The lid and the deck of a delivery robot are screwed down along the inside of thin steel walls, and each screw needs a seat there. Datum: the screw's axis, at the cover's underside.
- Wall: 1.21 mm steel sheet, its inner face 15.8 mm from the axis. The lower wall is much taller; the upper is only 34 mm high.
- Screw: M4 from above. The nut must stay in place when the screw is out, since nobody can reach behind it.
- Pull: 80 N upward on one screw, from a hand under the cover.
- Nothing may show on the outside of the wall.
- Both walls are painted after the seats are on.
- One robot has 16, so 4,800 a year.

An angle is enough: one leg on the wall, the other under the cover. At 4,800 a year the same piece should serve everywhere, so the low wall sets its height. The welded leg is 22 mm long and fits the 34 mm wall with room to spare.

It is laser cut from 1.9 mm DC01 and bent once. The material spot welds to the wall from inside, with no bead outside. An M4 clinch nut goes into a 5.4 mm hole from below, so the cover's pull draws it tighter into the sheet.

The pull bends the upper leg: 80 N × 15.8 mm is 1.26 N m at most. Over 20 mm of width and 1.9 mm of thickness that makes 105 MPa, below the steel's yield. In the wall's own 1.21 mm it would be 2.5 times as much, and the leg could bend for good.

Past the screw the leg runs on for 7 mm, so that the nut has sheet all round. An M4 clinch nut needs 6.9 mm from the middle of its hole to the edge. A leg of 6.5 mm would be 0.4 mm short of that, and its edge could bulge when the nut is pressed in.

CAD program (build123d, mm):

```python
"""Cover lug. An angle that is spot welded inside a wall and carries a clinch nut."""

from build123d import *

SKIN = 1.21  # 18 gauge: both walls
SHEET = 1.9  # 14 gauge: the lug
CLINCH_HOLE = 5.4
LUG_W, LUG_END = 20, 7  # the clinch nut needs 6.9 from its middle to the edge
LUG_REACH, LUG_DROP = 17, 22  # screw from the outside of the wall; welded leg


def folded(plane, path, thickness):
    """Section of a sheet that lies to the left of path, bent at an inner radius of one thickness."""
    points = [Vector(*p) for p in path]
    ways = [(b - a).normalized() for a, b in zip(points, points[1:])]
    lefts = [Vector(-w.Y, w.X) * thickness for w in ways]
    other = [points[0] + lefts[0], *(p + a + b for p, a, b in zip(points[1:], lefts, lefts[1:])), points[-1] + lefts[-1]]
    inward = [a.cross(b).Z > 0 for a, b in zip(ways, ways[1:])]
    with BuildSketch(plane) as section:
        with BuildLine():
            FilletPolyline(*points, radius=[thickness * (1 + i) for i in inward])
            FilletPolyline(*other, radius=[thickness * (2 - i) for i in inward])
            Line(points[0], other[0])
            Line(points[-1], other[-1])
        make_face()
    return section.sketch


wall = LUG_REACH - SKIN
with BuildPart() as lug:
    extrude(folded(Plane.XZ, [(wall, -LUG_DROP), (wall, 0), (-LUG_END, 0)], SHEET), LUG_W / 2, both=True)
    Hole(CLINCH_HOLE / 2)

result = lug.part
```
